The fork carries a robot's bending wrist and two motors. Origin: wrist centre; x forward, y across, z up.

- Forearm end at x −245: 76 mm spigot, M6 threads at y ±16, z ±42, a 6 mm dowel at y 45; cables enter centrally.
- Wrist body: 80 wide, bends ±140° about y, sweeps 70 mm radius; its nose, 63 across, reaches 110 with the tool's flange.
- Face y −52: reducer, 72 mm body, eight M5 on an 82 circle from 22.5°. Face y +52: journal, 54 mm, six M5 on a 66 circle from 30°. Both align.
- Motors: 60 square, 96 long, along y, at x −121.5 (face −52) and −186 (face +52). Their plates: M4 at ±9, ±41 from each axis.
- A cover on each face: M4 at (x, z) −154, ±54; −60, ±59; 40, ±41.
- Earth wire: M6 on face −52 at x −182, z 41.
- Zero setting: with the wrist straight, a 4 mm gauge pin passes through face +52 at x 0, z 43.5 into the wrist body.
- Load: 392 N in any direction, 180 mm ahead.
- 600 a year.

Hollow, light and with many faces, the fork is sand-cast round a core in A356-T6. Both seats of the bending axis are bored in one set-up, so they align.

The cheeks stand 86 mm apart, 3 mm clear of the wrist body on each side, and the gap's floor lies at x −73, 3 mm behind its sweep. That leaves cheeks 9 mm thick. If one cheek took all the side load, its root would bend with 392 × 253 = 99 N m. At about 137 mm high its modulus is 1,850 mm³, so the stress is some 54 MPa, against a yield of 165.

Behind the gap, a milled window of 131 × 62 mm runs right across. Both motors slide into it from opposite sides, with room to move for belt tension.

Pockets above and below the gap's floor clear the nose at full bend. From them a long key reaches the four forearm screws through 11 mm holes.

The part in CadQuery (millimetres):

```python
"""Wrist fork."""

import math
import cadquery as cq

LEAD_IN = 0.5  # chamfer on seats, spigots and shaft ends
ARM_PLATE_DEPTH, COVER_DEPTH = 11, 10  # M4 threads
WAVE_5_BODY = 72
BEND_SPAN = 121.5
TURN_SPAN = 186
DOWEL = (6, 16)
SPIGOT = 4
FORK_SEAT = 76
FORK_DOWEL = [(45, 0)]
BUSH = 68
FORK_REAR, FORK_HALF, FORK_GAP, FORK_NOSE = -245, 52, 43, 67
FORK_SIDE = [(-228, 0, 300), (-226, 59, 42), (-50, 70, 300)]  # upper half; the nose is round
CROTCH = [(-73, 15, 8), (-93, 35, 6), (-112, 35), (-112, 51), (-150, 83), (90, 83)]  # the wrist swings back into it
FORK_ROOM = [(-118, 0), (-118, 48, 3), (-128, 55, 6), (-190, 52, 6), (-205, 48), (-205, 36), (-220, 31), (-220, 0)]
FORK_WINDOW = (131, 62, 11, -153.5)  # milled for the motors: long, high, radius, x
FORK_SCREW_GRIP = 38
ACCESS_X = -112
COVER_SCREWS = [(x, z * side) for x, z in ((-154, 54), (-60, 59), (40, 41)) for side in (-1, 1)]
JOURNAL_PILOT = 54
SMALL_GAUGE = 4
ZERO_5 = 43.5


def both_halves(upper):
    """The corners of an outline that is symmetric about x."""
    return [*upper, *[(x, -y, *radius) for x, y, *radius in upper[::-1] if y]]


def rounded(sketch, corners):
    """Rounds the corners that are given as (x, y, radius)."""
    for x, y, radius in (c for c in corners if len(c) == 3):
        sketch = sketch.reset().vertices(cq.selectors.NearestToPointSelector((x, y, 0))).fillet(radius)
    return sketch.reset()


def outline(corners):
    """A face through corners (x, y), or (x, y, radius) where they are rounded."""
    points = [c[:2] for c in corners]
    return rounded(cq.Sketch().polygon([*points, points[0]]), corners)


def slab(sketch, half):
    """The side view drawn out across the fork, from y = half to -half."""
    return cq.Workplane("XZ", origin=(0, half, 0)).placeSketch(sketch).extrude(2 * half)


def turned(corners, on, points=((0, 0),)):
    """Solids of revolution about the plane's normal, through corners (radius, height)."""
    tool = cq.Workplane("XZ").polyline(corners).close().revolve(360, (0, 0, 0), (0, 1, 0)).val()
    return cq.Workplane(on).pushPoints(points).eachpoint(lambda loc: tool.moved(loc), True)


def bored(diameter, depth, on):
    """A bore below a face, with a lead-in at its mouth."""
    r = diameter / 2
    return turned([(0, 0), (r + LEAD_IN, 0), (r, -LEAD_IN), (r, -depth), (0, -depth)], on)


def tapped_m4(depth, points, on):
    """Blind M4 threads below a face; the drill runs 2 deeper."""
    r, drill = 2, 3.3
    return turned(
        [(0, 0), (r, 0), (r, -depth), (drill / 2, -depth), (drill / 2, -depth - 2), (0, -depth - 2 - 0.3 * drill)],
        on, points,
    )


def fork_outline():
    # where the upper side touches the nose
    x, z = FORK_SIDE[-1][:2]
    angle = math.atan2(z, x) - math.acos(FORK_NOSE / math.hypot(x, z))
    nose_x, nose_z = FORK_NOSE * math.cos(angle), FORK_NOSE * math.sin(angle)

    edge = cq.Workplane("XY").moveTo(nose_x, -nose_z).threePointArc((FORK_NOSE, 0), (nose_x, nose_z))
    for x, z in ((-50, 70), (-226, 59), (-228, 0), (-226, -59), (-50, -70)):
        edge = edge.lineTo(x, z)
    return rounded(cq.Sketch().face(edge.close().val()), both_halves(FORK_SIDE))


# The fork as cast, without its gap and its motor room
neck = (
    cq.Workplane("YZ", origin=(FORK_REAR - 5, 0, 0))
    .ellipse(FORK_HALF - 0.5, FORK_HALF)
    .workplane(offset=60)
    .ellipse(FORK_HALF - 0.5, 60)
    .loft()
)
fork = (
    slab(fork_outline(), FORK_HALF + 5)
    .union(neck)
    .edges(cq.selectors.BoxSelector((-235, -54, -65), (-192, 54, 65), boundingbox=True))
    .fillet(8)
)

# Machined sides and rear
fork = fork.intersect(cq.Workplane("XY").box(400, 2 * FORK_HALF, 200).translate((FORK_REAR + 200, 0, 0)))

# Motor room
long, high, radius, window_x = FORK_WINDOW
fork = (
    fork.cut(slab(outline(both_halves(FORK_ROOM)), FORK_GAP))
    .cut(cq.Workplane("YZ", origin=(FORK_REAR - 5, 0, 0)).circle(BUSH / 2).extrude(46))
    .cut(slab(outline(both_halves([(-238, 26), (-226, 44, 6), (-200, 46)])), 7))  # the motors' wires pass here
    .cut(
        cq.Workplane("XY")
        .box(long, 2 * (FORK_HALF + 5), high)
        .edges("|Y")
        .fillet(radius)
        .translate((window_x, 0, 0))
    )
)

# Gap for the wrist
fork = fork.cut(slab(outline(both_halves(CROTCH)), 34)).cut(
    cq.Workplane("XY").box(163, 2 * FORK_GAP, 166).edges("|Z").fillet(5).translate((8.5, 0, 0))
)

# Covers and motor plates
cheek = FORK_HALF - FORK_GAP
case_side = cq.Plane((0, -FORK_HALF, 0), (1, 0, 0), (0, -1, 0))
journal_side = cq.Plane((0, FORK_HALF, 0), (1, 0, 0), (0, 1, 0))
for side, span in ((case_side, BEND_SPAN), (journal_side, TURN_SPAN)):
    plate_screws = [(x - span, z) for x in (-9, 9) for z in (-41, 41)]
    fork = fork.cut(tapped_m4(COVER_DEPTH, COVER_SCREWS, side)).cut(tapped_m4(ARM_PLATE_DEPTH, plate_screws, side))

# Wrist bearings
fork = (
    fork.cut(bored(WAVE_5_BODY, cheek, case_side))
    .cut(cq.Workplane(case_side).polarArray(41, 22.5, 360, 8).circle(2.5).extrude(-cheek))
    .cut(bored(JOURNAL_PILOT, cheek, journal_side))
    .cut(cq.Workplane(journal_side).polarArray(33, 30, 360, 6).circle(2.5).extrude(-cheek))
)

# Joint to the forearm tube
rear = cq.Plane((FORK_REAR, 0, 0), (0, 1, 0), (-1, 0, 0))
head_seat = FORK_REAR + FORK_SCREW_GRIP
dowel_r, dowel_depth = DOWEL[0] / 2, DOWEL[1] / 2 + 1
drill_r = dowel_r - 0.1
fork = (
    fork.cut(bored(FORK_SEAT, SPIGOT + 1, rear))
    .cut(
        cq.Workplane("YZ", origin=(FORK_REAR, 0, 0))
        .rarray(32, 84, 2, 2)
        .circle(3.3)
        .extrude(FORK_SCREW_GRIP)
    )
    .cut(
        cq.Workplane("YZ", origin=(head_seat, 0, 0))
        .rarray(32, 84, 2, 2)
        .circle(5.5)
        .extrude(ACCESS_X - head_seat + 1)
    )
    # the drill runs 1 deeper than the reamer
    .cut(
        turned(
            [
                (0, 0),
                (dowel_r, 0),
                (dowel_r, -dowel_depth),
                (drill_r, -dowel_depth),
                (drill_r, -dowel_depth - 1),
                (0, -dowel_depth - 1 - 0.6 * drill_r),
            ],
            rear,
            FORK_DOWEL,
        )
    )
)

# Zero hole, and the earth screw under the cover
fork = fork.cut(
    cq.Workplane("XZ", origin=(0, FORK_HALF, ZERO_5)).circle(SMALL_GAUGE / 2).extrude(12)
).cut(cq.Workplane("XZ", origin=(-182, -FORK_HALF, 41)).circle(3).extrude(-cheek))

result = fork
```
